This is the sheet from which a servo rotor's core is stacked: two packs of 23.8 mm on one shaft, 2,720,000 sheets a year.

From the axis: the shaft is 18.00 mm in diameter, with a groove 3 mm wide and its floor at 8.0 mm. Each pack carries ten magnets, 8.9 mm wide, whose concave side has a radius of 15.85 mm; they are glued on and need to be spaced by the core. Outside each pack lies a ring with ten 3 mm holes on a 25 mm circle, one of them in line with the groove. The stator has twelve teeth, and cogging has to be kept low. The core passes 5.73 N m to the shaft in both directions. Packs should reach the assembly line ready to fit, without loose sheets.

Ten poles against twelve teeth cog 60 times a turn, every 6 degrees. If the two packs stand 3 degrees apart, the main part cancels. I set the poles 1.5 degrees off the bore's tab; one pack turned end for end then gives the full 3 degrees, from one die.

At this number the sheet is stamped from 0.35 mm M270-35A strip, 68 to a pack. The rim is 31.7 mm across, to suit the magnets. Ten ribs, 0.7 mm wide and 0.5 mm high, space the magnets with about 0.12 mm for glue at each side.

Five ramped pegs, 0.2 mm high, grip in pits of the next sheet, so the die delivers whole packs. They lie on the 25 mm circle, where the last sheet's pegs enter the end ring's holes. The 17.95 mm bore presses onto the shaft, and a tab 2.95 mm wide in the groove sets the angle and backs up the press fit.

CAD program (CadQuery, mm):

```python
"""Rotor lamination. Its poles stand half the stagger off its tab, so that two packs back to back have all of it."""

import cadquery as cq

SHEET_T = 0.35
LOCK_L, LOCK_W, LOCK_H, LOCK_GRIP = 2.2, 0.8, 0.2, 0.01  # interlocks: pegs with sheared flanks, which grip in the pits of the next sheet
CORE_SEAT_D = 18
CORE_GRIP = 0.05
CORE_KEY_W, CORE_KEY_DEPTH, CORE_KEY_PLAY = 3, 1, 0.05  # a groove along the seat takes a tab of every sheet and ring
POLES, STAGGER, CORE_D, RIB_W, RIB_H, RIB_R = 10, 3, 31.7, 0.7, 0.5, 0.2
PUTTY_PCD = 25
ROTOR_LOCKS = [720 * k / POLES - 90 for k in range(POLES // 2)]  # the last sheet's pegs enter the balance ring's holes


def interlock(sheet, radius, angles):
    """The sheet with a ramped peg above and a pit below at each angle."""

    def ramped(z, width):
        return (
            cq.Workplane("XZ", origin=(radius, 0, z))
            .polyline([(-LOCK_L / 2, 0), (LOCK_L / 2, 0), (LOCK_L / 2 - LOCK_H, LOCK_H), (LOCK_H - LOCK_L / 2, LOCK_H)])
            .close()
            .extrude(width / 2, both=True)
        )

    pit = ramped(0, LOCK_W)
    peg = ramped(SHEET_T, LOCK_W + LOCK_GRIP)
    for angle in angles:
        sheet = sheet.cut(pit.rotate((0, 0, 0), (0, 0, 1), angle))
        sheet = sheet.union(peg.rotate((0, 0, 0), (0, 0, 1), angle))
    return sheet


def keyed_bore():
    """The bore of the rotor's sheets and rings, with its tab on +y."""
    tab = (
        cq.Workplane("XY")
        .center(0, CORE_SEAT_D / 2 + 2 * CORE_KEY_PLAY)
        .rect(CORE_KEY_W - CORE_KEY_PLAY, 2 * CORE_KEY_DEPTH)
        .extrude(SHEET_T)
        .edges("|Z")
        .fillet(RIB_R)
    )
    return cq.Workplane("XY").circle((CORE_SEAT_D - CORE_GRIP) / 2).extrude(SHEET_T).cut(tab)


rib = cq.Workplane("XY").rect(2 * RIB_H, RIB_W).extrude(SHEET_T).edges("|Z").fillet(RIB_R)
ribs = (
    cq.Workplane("XY")
    .polarArray(CORE_D / 2, 90 + 180 / POLES + STAGGER / 2, 360, POLES)
    .eachpoint(lambda loc: rib.val().moved(loc))
)
lamination = cq.Workplane("XY").circle(CORE_D / 2).extrude(SHEET_T).union(ribs).cut(keyed_bore())

result = interlock(lamination, PUTTY_PCD / 2, ROTOR_LOCKS)
```
